Each end of a motor's lamination pack needs a piece that keeps the winding off the sheet edges and guides the wire. Take the pack's end face as zero.

The pack is 88 across with a 46 mm bore. It has 18 teeth, 5.8 wide, from radius 27 to 41. Six pegs, 2 across and 0.2 high, stand on one end at radius 28. Three teeth have sensor notches that begin at radius 42.4. A 0.25 mm film lines each slot, keeps the wire off the tooth's sides and stands 0.6 out of both ends of the pack. On the end without pegs, a hub flange 49 across sits in the middle.

A machine winds 1.4 mm wire on every tooth, between radius 27 and 41.3, in two layers that rise to 4.4 mm. The wire then passes from coil to coil at radius 26.65. On one end, a sensor board rests on this piece, above the coils. On the other, a turning wall passes at 6 mm. The copper may reach 125 °C. We need 10,000 a year, two per motor.

The wire pulls hard on thin features near hot copper, so I choose PA6-GF30, injection moulded. It parts on the flat face that lies on the pack, and the uprights have 0.5° of draft.

A 1.2 mm plate has a ring from radius 24.6 to 27 and an arm 5.8 wide on each tooth. The arms end at 42.3, just short of the sensor notches.

Each arm carries two uprights, 0.9 thick. The outer one, at radius 41.3, stops the last turn from sliding off the tooth. The inner post, at 24.7, holds the wire on its way to the next coil. Both reach 4.5 above the pack, so the board lies about 0.1 above the coils and the turning wall stays 1.5 clear.

Six recesses, 2.2 across and 0.3 deep, fit over the pegs and locate the piece on the end that has them. The same moulding serves both ends.

The model, in FreeCAD:

```python
"""Slot insulator. It lies on the stack's end, z = 0, located by the pegs, with a post and a guard up on each tooth."""

import math
import FreeCAD as App
import Part
from FreeCAD import Vector

SLOTS = 18
TOOTH_W = 5.8
TOOTH_ROOT = 27
PEGS = 6
PEG_R = 28
PEG_D = 2
PEG_H = 0.2
INSULATOR_T, INSULATOR_IN_R, INSULATOR_OUT_R, INSULATOR_PLAY = 1.2, 24.6, 42.3, 0.1
GUARD_X, GUARD_T, GUARD_W, GUARD_H, GUARD_DRAFT = 41.3, 0.9, 5.5, 4.5, 0.5
POST_X, POST_W = 24.7, 4.3  # the winding runs from coil to coil round these posts


def lean(height, degrees):
    """How far a drafted wall of that height leans."""
    return height * math.tan(math.radians(degrees))


def polar(shape, count):
    """Copies of the shape, evenly spaced round the z axis."""
    return [shape.rotated(Vector(0, 0, 0), Vector(0, 0, 1), i * 360 / count) for i in range(count)]


high = GUARD_H - INSULATOR_T
draft = lean(high, GUARD_DRAFT)

tooth = Part.makeBox(INSULATOR_OUT_R - INSULATOR_IN_R, TOOTH_W, INSULATOR_T, Vector(INSULATOR_IN_R, -TOOTH_W / 2, 0))
insulator = Part.makeCylinder(TOOTH_ROOT, INSULATOR_T).multiFuse(polar(tooth, SLOTS)).removeSplitter()
insulator = insulator.cut(Part.makeCylinder(INSULATOR_IN_R, INSULATOR_T))

peg = Part.makeCylinder(PEG_D / 2 + INSULATOR_PLAY, PEG_H + INSULATOR_PLAY, Vector(PEG_R, 0, 0))
insulator = insulator.cut(polar(peg, PEGS))

walls = []
for x, width in ((POST_X, POST_W), (GUARD_X, GUARD_W)):
    wall = Part.makeWedge(
        x, 0, -width / 2, -width / 2 + draft, x + draft,
        x + GUARD_T, high, width / 2, width / 2 - draft, x + GUARD_T - draft,
    )
    wall.rotate(Vector(0, 0, 0), Vector(1, 0, 0), 90)
    wall.translate(Vector(0, 0, INSULATOR_T))
    walls += polar(wall, SLOTS)

result = insulator.multiFuse(walls).removeSplitter()
Part.show(result)
```
